A push key on a back-worn control box sets the assist level of the left arm. The wearer works it by feel, perhaps with gloves. One per product, 100 a year.

From the centre of the box's face, x runs to the wearer's left and y up; depths are below the flat middle. The cover is 2 mm thick and slopes down by 20° from x = 50. Its opening has corners at (52.6, −12.2), (58.0, −15.5), (81.4, −1.2), (81.4, 14.3), (56.9, 18.4) and (52.6, 14.2), rounded by 2.4 mm.

The switch's tip is at (65, 4), 22.4 mm deep. It moves 0.3 mm straight in, and its spring is the only return. A light guide, 4 mm in x and 12 mm in y, is carried by the key at (77, 7) and must show at the surface.

The key goes in from behind and must not fall out or rattle by more than 0.4 mm.

The key fills its opening with 0.4 mm of gap all round, and follows the 20° slope, standing 0.4 mm proud so that a glove finds it. A raked plate with a stem on its back is awkward to mill, and 100 a year is too few for a mould, so it is printed in PA12 and painted to match the cover.

The plate is 4 mm thick. A lip 1.2 mm thick runs under the cover along the inner edge and most of the upper and lower ones, and stops the key falling out. It sits just under 0.4 mm below the cover, measured square to the slope, which allows 0.4 mm of play straight outward.

A 4 mm stem reaches down to the switch's tip at 22.4 mm. The key rests on the switch and needs no spring of its own.

A slot of 4.3 × 12.3 mm takes the light guide. A line mark, cut 0.8 mm deep, can be felt and seen.

The model, in CadQuery:

```python
"""Left key. The origin is the brief's, but x runs to the wearer's right, so the key lies at negative x; y is up, and z runs outward, so depths are negative."""

import math
import cadquery as cq

WALL = 2
BOARD_T = 1.6
RIDGE_X = 50
WING_SLOPE = 20
KEY = [(53, -12), (58, -15), (81, -1), (81, 14), (57, 18), (53, 14)]
KEY_STEM = (65, 4)
LAMP = (77, 7)
KEY_PLAY = 0.4
MAIN_Z = -29
MAIN_TOP = MAIN_Z + BOARD_T
SWITCH_H = 5


def wing_slab(x0, x1, z0, z1):
    """A slab parallel to the sloping wing, measured from its ridge."""
    return (
        cq.Workplane("XY")
        .box(x1 - x0, 60, z1 - z0, centered=(False, True, False))
        .translate((x0, 0, z0))
        .rotate((0, 0, 0), (0, 1, 0), WING_SLOPE)
        .translate((RIDGE_X, 0, 0))
    )


def make_right_key():
    ledge = -WALL - KEY_PLAY * math.cos(math.radians(WING_SLOPE))
    plan = cq.Workplane("XY", origin=(0, 0, -30))

    flange = wing_slab(3, 27, ledge - 1.2, ledge).intersect(
        plan.polyline(KEY).close().offset2D(2, "intersection").extrude(35).edges("|Z").fillet(4)
    )
    mark = wing_slab(0, 40, -0.4, 1).intersect(
        plan.polyline([(53, -7), (65, -1), (65, 9), (53, 10), (53, 9.2), (64.2, 8.3), (64.2, -0.5), (53, -6.1)])
        .close()
        .extrude(35)
    )
    stem = (
        cq.Workplane("XY", origin=(*KEY_STEM, MAIN_TOP + SWITCH_H))
        .circle(4 / 2)
        .extrude(-7 - (MAIN_TOP + SWITCH_H))
    )
    lamp_pocket = cq.Workplane("XY", origin=(*LAMP, -20)).rect(4.3, 12.3).extrude(20)

    return (
        wing_slab(0, 40, ledge - 1.2, 0.4)
        .intersect(plan.polyline(KEY).close().extrude(35).edges("|Z").fillet(2))
        .union(flange)
        .cut(mark)
        .union(stem)
        .cut(lamp_pocket)
    )


result = make_right_key().mirror("YZ")
```
